- Upright that carries a lifting arm's forearm on top of its elbow spindle.
- Datum: the spindle's collar, 62 mm across, on the elbow's axis. A 30 mm shank rises 31 mm from it.
- An air port in the back of the shank, 18 mm up, takes a fitting that needs an 18 mm opening.
- Two 12 mm cross pins, 114 and 194 mm up, carry a pair of side cheeks. The cheeks' inner faces are 42.2 mm apart; 1.1 mm shims go on each side.
- The cylinder's bracket, 32 mm wide, joins the front from 0 to 42 mm up.
- A 6 mm air tube crosses from back to front at 154 mm, in grommets for 16 mm holes.
- Load: 405 N·m forward bending at the foot.
- Quantity: 60 a year.

With cheeks 42.2 mm apart and two shims of 1.1 mm, the post is 40 mm wide. Square hollow section with a 4 mm wall has room inside for the 30 mm shank, with 1 mm to spare all round, and lets the air tube cross.

The foot is the critical place. The full section has a modulus of about 5,800 mm³, so 405 N·m give 70 MPa. The 18 mm port opening in the rear wall raises that to about 103 MPa, counting neither the shank nor the bracket. S355 takes this easily and welds well to both.

The pins are 80 mm apart, and the tube's 16 mm holes lie between them in the other pair of walls. The post is 208 mm long, 14 mm past the upper pin.

It is sawn and drilled in a jig. The pin holes are reamed after welding, since they set the forearm square to the elbow.

CAD program (FreeCAD, mm):

```python
"""Post. The spindle's collar lies at z = 172, on the elbow's axis; x points forward."""

import FreeCAD as App
import Part
from FreeCAD import Vector

GROMMET_HOLE = 16
POST, POST_WALL, POST_R, POST_Z, POST_TOP, POST_PINS, POST_HOSE_Z = 40, 4, 6, 172, 380, (286, 366), 326
POST_PORT_Z = 190
PIN_D = 12
X = Vector(1, 0, 0)
Y = Vector(0, 1, 0)


def rounded_bar(w, h, r):
    """A bar from POST_Z to POST_TOP, w by h, with its upright edges rounded."""
    bar = Part.makeBox(w, h, POST_TOP - POST_Z, Vector(-w / 2, -h / 2, POST_Z))
    return bar.makeFillet(r, [e for e in bar.Edges if e.BoundBox.ZLength > 1])


def box_section(w, h, wall, r):
    return rounded_bar(w, h, r).cut(rounded_bar(w - 2 * wall, h - 2 * wall, r - wall))


post = box_section(POST, POST, POST_WALL, POST_R)
for z in POST_PINS:
    post = post.cut(Part.makeCylinder(PIN_D / 2, 2 * POST, Vector(0, -POST, z), Y))
post = post.cut(Part.makeCylinder(GROMMET_HOLE / 2, 2 * POST, Vector(-POST, 0, POST_HOSE_Z), X))  # supply hose
post = post.cut(Part.makeCylinder(18 / 2, POST, Vector(-POST, 0, POST_PORT_Z), X))

result = post
Part.show(result)
```
